A drone's arm is a sheet-metal box that folds 90° sideways about an upright pin between two decks. This block is its inner end: it holds the pivot's bearings and lets the cables past. 240 a year.

Datum: the pin's axis and the top of the arm's floor; x runs outward.

- Pin: 8 mm. Decks' inner faces at heights -2.2 and 42.8.
- Bearings: two flanged plastic bushes, 10 mm outside and 10 long, flange 1 mm. The lower one also passes the 1.2 mm floor.
- Arm: sides 40 mm apart inside, roof at 31. M3 screws in the roof at x -21, 15 and 55 and in the floor at x 55, all 16 mm off centre; in the sides at x -21 and 15, height 7.5. The right side, looking outward, has a 14 mm port at x -4, height 18.5.
- Lock plate: 4 mm thick, on the 1.2 mm roof, held by the screws at x -21 and 15. Its 14 mm bore holds the pivot's column, which passes a 14.2 mm hole in the roof.
- Cables: 4 mm thick, 9.75 mm off centre on the port's side. The arm folds toward its other side, which draws them round the tail; bend radius 10 mm or more.
- A wall stands 45 mm behind the pin.
- Load: 31 N m of upward bending.

The bending moment has to reach two bushes as a couple. I set them as far apart as the decks allow, with 34 mm between their middles, so each takes about 900 N, or 12 MPa on the plastic.

They sit in a column that rises 10.7 mm above the roof. At the roof it is 14 mm outside and 10 inside, and sees 900 × 6.2 / 197 = 28 MPa. Column, walls and floor are milled as one trough from 7075. The walls are 2.5 mm, the floor 1.5, and a central rib stiffens the column lengthwise. Inside corners have 4.5 mm radius for the cutter.

Bosses in the walls take the M3 threads. The cables run between column and bosses. At the tail one wall curls into a nose of 11 mm radius, round which they bend when the arm folds. It swings 42.3 mm from the pin and clears the wall by 2.7. An 18 mm hole in each wall saves weight.

The part in CadQuery (millimetres):

```python
"""Arm root. A trough whose cables pass the pivot's column; one wall curls round at the tail."""

import cadquery as cq

SIDES = (-1, 1)
PITCH = {2: 0.4, 3: 0.5, 4: 0.7, 5: 0.8, 6: 1, 8: 1.25}
LEAD_IN = 0.5  # chamfer at the mouth of a seat
PLATE_T = 2
LOWER_Z, DECK_GAP = 405, 45
INSIDE_Z = LOWER_Z + PLATE_T
UPPER_Z = INSIDE_Z + DECK_GAP
ARM_Z = 408
ARM_PLATE_T = 1.2
ARM_INSIDE_H = 31
ARM_INSIDE_Z = ARM_Z + ARM_PLATE_T
ARM_INSIDE_W = 40
ARM_TAIL = -30
SIDE_SCREW_H = 7.5
ROOT_END, ROOT_WALL, ROOT_FLOOR, ROOT_RIB, ROOT_BOSS_R, ROOT_BOSS_Y = 60, 2.5, 1.5, 2.5, 4, 16
NOSE_R = 11  # the cables of a folded arm bend round it
ROOT_SCREW_X, ROOT_PLATE_SCREW_X, ROOT_TAP = (-21, 15), 55, 8
ROOT_HOLE_X, ROOT_HOLE_D = 35, 18  # they save weight
LOCK_SCREWS = [(x, s * ROOT_BOSS_Y) for x in ROOT_SCREW_X for s in SIDES]
ROOT_PLATE_SCREWS = [(ROOT_PLATE_SCREW_X, s * ROOT_BOSS_Y) for s in SIDES]
PORT_X = -4
PORT_H = 18.5
PORT_D = 14
BUSH_D = 10
BUSH_FLANGE_T = 1
COLUMN_D, COLUMN_SPIGOT_D = 15, 14
COLUMN_H = UPPER_Z - 0.1 - BUSH_FLANGE_T - ARM_INSIDE_Z


def turned(*points):
    """A body of revolution about z from (radius, z) points."""
    return cq.Workplane("XZ").polyline(points).close().revolve(360, (0, 0), (0, 1))


def lead_in(d):
    """The room of the chamfer at a bore's mouth, from z = 0 down."""
    return turned((0, 0), (0, -LEAD_IN - 0.5), (d / 2 - 0.5, -LEAD_IN - 0.5), (d / 2 + LEAD_IN, 0))


def tapped(d, depth):
    """The room of a blind thread from z = 0 down: the thread, then its core hole and the drill's point."""
    core, end = (d - PITCH[d]) / 2, depth + 3 * PITCH[d]
    return turned((0, 0), (0, -end - 0.36 * core), (core, -end), (core, -depth), (d / 2, -depth), (d / 2, 0))


def upside_down(body):
    return body.rotate((0, 0, 0), (1, 0, 0), 180)


length, half = ROOT_END - ARM_TAIL, ARM_INSIDE_W / 2
nose_y = half - NOSE_R
nose_inside_r = NOSE_R - ROOT_WALL
curl_end_y = nose_y - NOSE_R + ROOT_WALL / 2

# walls, bosses, column and rib
outline = (
    cq.Workplane("XY")
    .pushPoints([(ARM_TAIL + length / 2, s * (half - ROOT_WALL / 2)) for s in SIDES])
    .rect(length, ROOT_WALL)
    .extrude(-1)
    .pushPoints([(x, y + (ROOT_BOSS_R / 2 if y > 0 else -ROOT_BOSS_R / 2)) for x, y in LOCK_SCREWS + ROOT_PLATE_SCREWS])
    .rect(2 * ROOT_BOSS_R, ROOT_BOSS_R)
    .extrude(-1)
    .pushPoints(LOCK_SCREWS + ROOT_PLATE_SCREWS)
    .circle(ROOT_BOSS_R)
    .extrude(-1)
    .pushPoints([(0, 0)])
    .circle(COLUMN_D / 2)
    .extrude(-1)
    .pushPoints([(10, 0)])
    .slot2D(50 + ROOT_RIB, ROOT_RIB)
    .extrude(-1)
    .moveTo(ARM_TAIL, half)
    .threePointArc((ARM_TAIL - NOSE_R, nose_y), (ARM_TAIL, nose_y - NOSE_R))
    .threePointArc((ARM_TAIL + ROOT_WALL / 2, curl_end_y), (ARM_TAIL, nose_y - nose_inside_r))
    .threePointArc((ARM_TAIL - nose_inside_r, nose_y), (ARM_TAIL, nose_y + nose_inside_r))
    .close()
    .extrude(-1)
)
root = (
    outline.faces(">Z")
    .wires()
    .toPending()
    .offset2D(4.5)  # rounds the inside corners for the cutter
    .offset2D(-4.5)
    .extrude(ARM_INSIDE_H, combine=False)
)

floor = (
    cq.Workplane("XY")
    .moveTo(ARM_TAIL, half)
    .threePointArc((ARM_TAIL - NOSE_R, nose_y), (ARM_TAIL, half - 2 * NOSE_R))
    .lineTo(ARM_TAIL, -half)
    .lineTo(ROOT_END, -half)
    .lineTo(ROOT_END, half)
    .close()
    .extrude(ROOT_FLOOR)
    .edges("|Z")
    .edges(cq.selectors.NearestToPointSelector((ARM_TAIL, half - 2 * NOSE_R, ROOT_FLOOR / 2)))
    .fillet(8.5)
)
column = (
    cq.Workplane("XY")
    .circle(COLUMN_SPIGOT_D / 2 - 0.02)
    .extrude(COLUMN_H)
    .faces(">Z")
    .edges()
    .chamfer(LEAD_IN)
)
root = root.union(floor).union(column)

# the bushes' bore
root = (
    root.cut(cq.Workplane("XY").circle(BUSH_D / 2).extrude(COLUMN_H))
    .cut(lead_in(BUSH_D).translate((0, 0, COLUMN_H)))
    .cut(upside_down(lead_in(BUSH_D)))
)

# threads
thread = tapped(3, ROOT_TAP)
for x, y in LOCK_SCREWS + ROOT_PLATE_SCREWS:
    root = root.cut(thread.translate((x, y, ARM_INSIDE_H)))
for x, y in ROOT_PLATE_SCREWS:
    root = root.cut(upside_down(thread).translate((x, y, 0)))

# holes in the walls, from outside inwards
for s in SIDES:
    side = cq.Workplane("XZ", origin=(0, s * half, 0))
    screws = (
        side.pushPoints([(x, SIDE_SCREW_H) for x in ROOT_SCREW_X])
        .circle(3 / 2)
        .extrude(s * (2 * ROOT_BOSS_R + 1))
    )
    root = root.cut(screws)
    hole = (
        cq.Workplane("XZ", origin=(ROOT_HOLE_X, s * half, ARM_INSIDE_H / 2))
        .circle(ROOT_HOLE_D / 2)
        .extrude(s * (ROOT_WALL + 3))
    )
    root = root.cut(hole)
port = cq.Workplane("XZ", origin=(PORT_X, -half, PORT_H)).circle(PORT_D / 2).extrude(-(ROOT_WALL + 3))
root = root.cut(port)

result = root
```
